This part joins a prosthetic shin to its foot, and tilts 1° under toe load to signal a valve. Datum: the tilt axis at mid-width; distances in mm.

- Pivot: 8 mm pin in two flanged bushes, 10 outside. It is reached through two frame windows 11 wide, from 10 above to 15 below, centred 11.5 either side.
- Heel stop: the frame's underside, 17 below. Toe stop: a frame face 2.55 ahead, ending 55 below.
- Foot connector: M22 x 1 from below, 17 behind, seat 63 below, with two 3 mm key pins.
- Preload: a 14 x 20 bumper, 38 below, squeezed 3 against the toe stop by an M18 x 1 screw from the rear.
- Valve tappet: M6, vertical, 38 behind.
- Load: 1,226 N acting 135 ahead of the connector's axis.
- Stay inside the shin's 60 mm width. Wet use. 400 a year.

The tilt sets the first size. The front of the neck stands 1.05 mm off the toe stop, and over the 55 mm to the stop's lower end that closes at 1.1°, just past the 1° asked. At 1° the tappet moves 38 × tan 1° = 0.66 mm.

At toe-off the load acts 118 mm ahead of the pivot: 145 N m, or about 2.6 kN at the toe stop. Two lugs carry the reaction. Each is 10 mm wide, with 0.5 mm of air on both sides in its window, and has a 10 mm radius at its rear root, where it bends.

I mill it from a block of 7075-T6 on all six sides and leave it bare; how it stands the wet is to be tested. Weight comes out where little force runs: a slot 12 mm wide and 8.5 mm deep between the lugs, and an oval pocket in each flank that leaves 2 mm over the M18 thread. The bumper's bore, its thread and the tappet's hole are all open to the rear or top, so they can be set after assembly.

The part in build123d (millimetres):

```python
"""Rocker. The origin is on the knee axis at mid-width, 17 mm behind the tilt axis and 181 mm above it.
x points to the toe, y to the wearer's left, z up."""

from functools import cache
from math import radians, tan
from build123d import *

TOE_PIVOT = (17, -181)
EDGE = 0.4
FINE = 1  # pitch of the M18 and M22 threads
SHIN_SKIN = [(16, 3, 0, 29.3), (-20, 4, 2, 29.3), (-55, 5, 3, 29.7), (-90, 4.5, 0, 30.4), (-124, 3.5, -5, 30.8),
             (-152, 2.8, -12, 30.9), (-177, 2, -16, 30.7), (-198, 2, -11, 29.9), (-214, 2, -6, 28.8), (-226, 2, -4.5, 27.7),
             (-235, 2, -4, 25.6), (-241, 2, -4, 22.6), (-246, 2, -4, 18.8)]
CHEEK, CHEEK_END, CHEEK_TAPER = 30, -180, 190  # half width over the flats; below CHEEK_END they curve in on this radius
SPLIT_Z = -198
NECK_FRONT = 18.5
NECK_BACK = 6.5
WINDOW_Y, WINDOW_W, WINDOW_TOP, WINDOW_END, WINDOW_R, WINDOW_GAP = 11.5, 11, -171, -196, 3.2, 0.5
TOE_PIN_D = 8
BUSH_WALL = 1
TOE_BUSH = (TOE_PIN_D, 9.5, 15)
SIDE_PLAY, FLANGE_LEAD = 0.1, 0.8  # at each flange; the chamfer that leads its bush in and clears the radius under it
ROCKER_END = -244
ROCKER_BACK = [(-28, SPLIT_Z), (-26, -233), (-21, ROCKER_END)]
ROCKER_KNEE, ROCKER_KNEE_R, ROCKER_TOE = -5.5, 26, 22.3
OVAL_AT, OVAL_L, OVAL_W, OVAL_LEAN, OVAL_FLOOR = (-7.5, -220), 24, 15.5, 122, 11
OVAL_BEVEL_Y, OVAL_BEVEL = 24.5, 30  # where the bevel round its mouth begins, and its angle
DECK_POCKET, DECK_DEPTH, DECK_R = [(-12, 6), (30, 6)], 8.5, 4.2  # (x, y) of a pocket between the lugs that saves weight and drains forward
LUG_ROOT = 10  # the radius behind each lug
LOAD_SCREW_Z = -219
LOAD_SCREW_D = 18
LOAD_TAPPED = 35
LOAD_MOUTH = (19, 12)
TAPPET_X = -21
TAPPET_THREAD = 6
SHANK_THREAD = 22
SHANK_TAPPED = 11.5
SHANK_DRILLED = 13
KEY_PIN, KEY_PIN_SUNK = (3, 8), 0.3  # half in the shank and half in its socket
LUG_IN = WINDOW_Y - WINDOW_W / 2 + WINDOW_GAP
LUG_OUT = WINDOW_Y + WINDOW_W / 2 - WINDOW_GAP
TOE_FLANGE_Y = WINDOW_Y + WINDOW_W / 2 - SIDE_PLAY
TOE_SPOT = (TOE_BUSH[2] + 0.5, LUG_OUT - TOE_FLANGE_Y + BUSH_WALL)  # the seat of the flange: diameter, depth
SIDES = (-1, 1)
X, Y, Z = Vector(1, 0, 0), Vector(0, 1, 0), Vector(0, 0, 1)


def outline(plane, corners, radii=0):
    """A closed polygon on a plane, with a radius (or 0) at each corner."""
    with BuildSketch() as sketch:
        Polygon(*corners, align=None)
        for corner, radius in zip(corners, radii if isinstance(radii, list) else [radii] * len(corners)):
            if radius:
                fillet(sketch.vertices().sort_by_distance((*corner, 0))[0], radius)
    return plane * sketch.sketch


def half_section(*corners, radii=0):
    """The half section (radius, z) of a turned piece."""
    return outline(Plane.XZ, corners, radii)


def hole(at, along, *steps, point=True, sink=0, mode=Mode.SUBTRACT):
    """Cuts a stepped hole from a point; steps are (diameter, depth). Each step ends in a 118 degree drill point, or flat.
    sink: the diameter of a 90 degree countersink."""
    corners = [(0, 0)]
    for (d, depth), (following, _) in zip(steps, [*steps[1:], (0, 0)]):
        corners += [(d / 2, corners[-1][1]), (d / 2, depth)]
        drop = (d - following) / 2 / tan(radians(59)) if point else 0
        corners.append((following / 2, depth + drop))
    if sink:
        corners[1:2] = [(sink / 2, 0), (steps[0][0] / 2, (sink - steps[0][0]) / 2)]
    place = Plane(at, z_dir=along).location
    revolve(place * half_section(*dict.fromkeys(corners)), Axis(at, along), mode=mode)


def key_pins(at):
    """Where the two pins that key a pyramid lie on its thread."""
    return [Vector(at) + side * SHANK_THREAD / 2 * Y for side in SIDES]


def pyramid_socket(at, along):
    """The M22 x 1 thread of a pyramid, with a half hole for a key pin on each side."""
    hole(at, along, (SHANK_THREAD, SHANK_TAPPED), (SHANK_THREAD - FINE, SHANK_DRILLED), point=False, sink=SHANK_THREAD + 2 * EDGE)
    for pin in key_pins(at):
        hole(pin, along, (KEY_PIN[0], KEY_PIN[1] + KEY_PIN_SUNK), point=False)


def side_plane(y):
    """The (x, z) plane at y."""
    return Plane.XZ.offset(-y)


@cache
def shin_skin():
    with BuildPart() as skin:
        for z, front, rear, radius in SHIN_SKIN:
            with BuildSketch(Plane.XY.offset(z)):
                with Locations(((front + rear) / 2, 0)):
                    SlotCenterToCenter(front - rear, 2 * radius)
        loft()
        for side in SIDES:  # flat cheeks that curve in toward the ankle
            with BuildSketch(Plane.YZ):
                with BuildLine():
                    taper = JernArc((side * CHEEK, CHEEK_END), (0, -1), CHEEK_TAPER, -side * 22)
                    Polyline(taper @ 1, (side * 40, (taper @ 1).Y), (side * 40, -50), (side * CHEEK, -50), taper @ 0)
                make_face()
            extrude(amount=60, both=True, mode=Mode.SUBTRACT)
    return skin.part


def window(side, gap=0):
    """A window in the frame's front as (y, z) corners; with a gap, the lug that fills it."""
    near, far = side * (WINDOW_Y - WINDOW_W / 2 + gap), side * (WINDOW_Y + WINDOW_W / 2 - gap)
    return [(near, WINDOW_END + gap), (far, WINDOW_END + gap), (far, WINDOW_TOP - 2 * gap), (near, WINDOW_TOP - 2 * gap)]


def rocker_profile():
    corners = [*ROCKER_BACK, (ROCKER_TOE, ROCKER_END), (ROCKER_KNEE, SPLIT_Z)]
    return outline(Plane.XZ, corners, [0, 20, 0, 0, ROCKER_KNEE_R])


def rocker_neck_profile():
    corners = [*ROCKER_BACK, (40, ROCKER_END), (40, WINDOW_TOP), (NECK_BACK, WINDOW_TOP), (NECK_BACK, SPLIT_Z)]
    return outline(Plane.XZ, corners, [0, 20, 0, 0, 0, 0, LUG_ROOT])


def rocker_oval(side, y=OVAL_FLOOR, wider=0):
    with BuildSketch(side_plane(side * y)) as oval:
        with Locations(OVAL_AT):
            SlotOverall(OVAL_L + 2 * wider, OVAL_W + 2 * wider, rotation=OVAL_LEAN)
    return oval.sketch


def deck_pocket():
    corners = [*DECK_POCKET, *((x, -y) for x, y in reversed(DECK_POCKET))]
    return outline(Plane.XY.offset(SPLIT_Z), corners, [DECK_R, 0, 0, DECK_R])


inner, outer = LUG_IN, LUG_OUT
with BuildPart() as rocker:
    extrude(rocker_profile(), CHEEK + 2, both=True)
    extrude(rocker_neck_profile(), outer, both=True)
    # two lugs reach through the frame's windows; all else ends at the toe stop
    with BuildSketch(Plane.YZ.offset(NECK_FRONT)):
        with Locations((0, -210)):
            Rectangle(80, 100)
        for side in SIDES:
            add(outline(Plane.XY, window(side, WINDOW_GAP), WINDOW_R - WINDOW_GAP), mode=Mode.SUBTRACT)
    extrude(amount=30, mode=Mode.SUBTRACT)
    with BuildSketch(Plane.YZ.offset(NECK_FRONT)):
        add(outline(Plane.XY, [(-inner, SPLIT_Z), (inner, SPLIT_Z), (inner, TOE_PIVOT[1]), (40, TOE_PIVOT[1]), (40, -160), (-40, -160),
                               (-40, TOE_PIVOT[1]), (-inner, TOE_PIVOT[1])]))
        for side in SIDES:
            add(outline(Plane.XY, window(side, WINDOW_GAP), WINDOW_R - WINDOW_GAP), mode=Mode.SUBTRACT)
    extrude(amount=NECK_BACK - LUG_ROOT - 1 - NECK_FRONT, mode=Mode.SUBTRACT)
    add(shin_skin(), mode=Mode.INTERSECT)
    extrude(deck_pocket(), DECK_DEPTH, -Z, mode=Mode.SUBTRACT)
    for side in SIDES:
        extrude(rocker_oval(side), 30, side * Y, mode=Mode.SUBTRACT)
        loft([rocker_oval(side, OVAL_BEVEL_Y), rocker_oval(side, CHEEK, (CHEEK - OVAL_BEVEL_Y) * tan(radians(OVAL_BEVEL)))], ruled=True, mode=Mode.SUBTRACT)
        bush = TOE_PIN_D + 2 * BUSH_WALL
        hole((TOE_PIVOT[0], side * outer, TOE_PIVOT[1]), -side * Y, TOE_SPOT, point=False)
        hole((TOE_PIVOT[0], side * (outer - TOE_SPOT[1]), TOE_PIVOT[1]), -side * Y, (bush, outer), point=False, sink=bush + 2 * FLANGE_LEAD)
    # bumper bore with the thread of the toe-load screw; the pyramid's socket; the tappet's thread, which runs into the bore's mouth
    hole((ROCKER_BACK[0][0], 0, LOAD_SCREW_Z), X, LOAD_MOUTH, (LOAD_SCREW_D, LOAD_TAPPED), (LOAD_SCREW_D - FINE, 60), point=False)
    pyramid_socket((0, 0, ROCKER_END), Z)
    hole((TAPPET_X, 0, SPLIT_Z), -Z, (TAPPET_THREAD, SPLIT_Z - LOAD_SCREW_Z), point=False)

result = rocker.part
```
